- Sets the height of a drive pinion on a reducer's output shaft, so that its teeth cover the rack.
- Datum: the shaft's shoulder, 55 mm in diameter, facing down.
- Shaft below it: 40 mm. Its key begins 7 mm below the shoulder.
- The pinion's hub, 58 mm outside with 1 mm chamfers, must stop 6 mm below the shoulder. It is shrunk on warm.
- An M16 screw in the shaft's end draws the hub up with up to 80 kN.
- The teeth add 4 kN of thrust, changing direction with travel.
- Oil mist and some dust. 40 a year.

The screw's 80 kN pass through this ring, so its end faces matter most. It is turned from C45 bar, 54 mm outside and 6 mm long, and blackened against rust. Between the chamfers of ring and hub, and less the hub's keyway, about 790 mm² stay in contact. That gives 101 MPa, which C45 carries without settling, so the screw keeps its tension when the thrust reverses.

The outside stays just under the shoulder's 55 mm, so the ring is backed over its full width.

The bore is 40.2 mm. It slides over the shaft by hand and does not need to centre anything. It also needs no keyway, because the key starts 1 mm below it.

Both ends have 0.5 mm chamfers on all edges, so no burr can tilt the pinion.

The model, in CadQuery:

```python
"""Pinion spacer. It stands on the pinion's hub at z = 0; the shaft's shoulder is at z = 6."""

import cadquery as cq

LEAD_IN = 1
OUT_END = 97
OUT_SHOULDER = 18
PINION_L = 74
PINION_NIP = 1
PINION_Z = -OUT_END - PINION_NIP
SPACER_D, SPACER_BORE, SPACER_L = 54, 40.2, -OUT_SHOULDER - PINION_Z - PINION_L

result = (
    cq.Workplane("XY")
    .circle(SPACER_D / 2)
    .circle(SPACER_BORE / 2)
    .extrude(SPACER_L)
    .edges("%CIRCLE")
    .chamfer(LEAD_IN / 2)
)
```
